Requirements for the part that ties an outside hydraulic cylinder to the front end of a telescopic boom's middle section:

- The section ends in a steel collar, 110 mm square outside, corner radius 8.
- Cylinder axis parallel to the boom, 96 mm to one side of the boom's axis and 62 below it.
- Barrel 50 mm in diameter. Its flange lies against the part's front face, level with the collar's end, and has two M10 screws 38 above and below the cylinder's axis.
- Thrust: 25 kN rearward if the boom jams, 15 kN forward.
- The cylinder must go in and out sideways with the boom assembled.
- Behind the front face 80 mm are free, but for the collar's pegs: its wall is 4 mm, and each of its four sides has two 24 mm peg holes, centred 30 mm behind the front face and 17 either side of the middle. The pegs go in from outside after welding.
- Used outdoors; one per machine, 150 machines a year.

The thrust acts 41 mm outside the collar, so the part is a thick plate bent across its face. Laser-cut S355, 15 mm, welded to the collar, gives that in one flat piece.

The outline wraps the collar's lower corner, with weld along 45 mm of its side and 40 mm underneath. At the collar's side the plate is about 88 mm high: 25 kN × 41 mm over 3,300 mm³ is some 310 MPa. That is close to the 355 MPa yield, but comes only when a jammed boom is pushed; the 15 kN pull gives about 190.

The weld is the weak spot. The plate's front is flush with the collar's end, so no fillet fits there, and a square edge would leave only the fillet behind, where it has no lever against a jam. So the front edge has a 5 mm bevel along the collar, milled when the screw holes are tapped, and welded flush. A jam pulls on this weld with 25 kN × 41 mm / 12.5 mm = 82 kN, which over 82 × 5 mm, measured round the corner, is some 200 MPa on average. The collar's 4 mm wall gives between its corners, so the weld at the corner takes more than that: one welded collar must be loaded to 25 kN before the series is made. Behind the plate goes a 5 mm fillet, left out along the top 15 mm of the side and the inner 10 mm underneath, where it would run into the peg holes. The 15 kN pull opens the joint at this side instead: 15 kN × 41 mm / 14 mm = 44 kN on the 57 mm of fillet that are left, 3.5 mm thick at the throat, is some 220 MPa, more than the jam gives in front. So the same welded collar must also be loaded to 15 kN forward.

A rearward push presses the flange on the plate, so the screws carry only the smaller pull, 7.5 kN each. They go into tapped holes in the plate. The 51 mm seat is open on the outer side, so the barrel slips in sideways.

CAD program (CadQuery, mm):

```python
"""Cylinder bracket, lying on its front face: x runs from the boom's axis toward the cylinder, y up, z to the rear."""

import cadquery as cq

MID_W = 100
COLLAR_WALL = 4
COLLAR_PLAY = 1
COLLAR_R = 8
MID_COLLAR_OUT = MID_W / 2 + COLLAR_PLAY + COLLAR_WALL
SMALL_OD = 50
STAGE_RAM_Y = 96
STAGE_RAM_Z = -62
FLANGE_BOLT = 38
BRACKET_T = 15
WELD_BEVEL = 5  # for the front weld, which lies flush with the collar's end


def contour(*corners):
    """A plate with corners (x, y) or (x, y, radius)."""
    plate = cq.Workplane("XY").polyline([corner[:2] for corner in corners]).close().extrude(BRACKET_T)
    for x, y, radius in (corner for corner in corners if len(corner) == 3):
        plate = plate.edges(cq.selectors.NearestToPointSelector((x, y, BRACKET_T / 2))).fillet(radius)
    return plate


half, y, z, ear = MID_COLLAR_OUT, STAGE_RAM_Y, STAGE_RAM_Z, FLANGE_BOLT + 14
seat = SMALL_OD / 2 + 0.5

bracket = contour((half, z + ear), (half, -half, COLLAR_R), (15, -half), (15, -half - 14, 4), (y - 18, z - ear, 10), (y + 18, z - ear, 8), (y + 18, z + ear, 8))
bracket = bracket.cut(
    cq.Workplane("XY")
    .moveTo(y + 30, z - seat)
    .lineTo(y, z - seat)
    .threePointArc((y - seat, z), (y, z + seat))
    .lineTo(y + 30, z + seat)
    .close()
    .extrude(BRACKET_T)
)
bracket = bracket.cut(
    cq.Workplane("XY")
    .pushPoints([(y, z + u * FLANGE_BOLT) for u in (-1, 1)])
    .circle(10 / 2)
    .extrude(BRACKET_T)
)
# the front edges that meet the collar: its side, its corner and its underside
bracket = (
    bracket.faces("<Z")
    .edges(cq.selectors.BoxSelector((0, -half - 1, -1), (half + 1, 0, 1)))
    .chamfer(WELD_BEVEL)
)

result = bracket
```
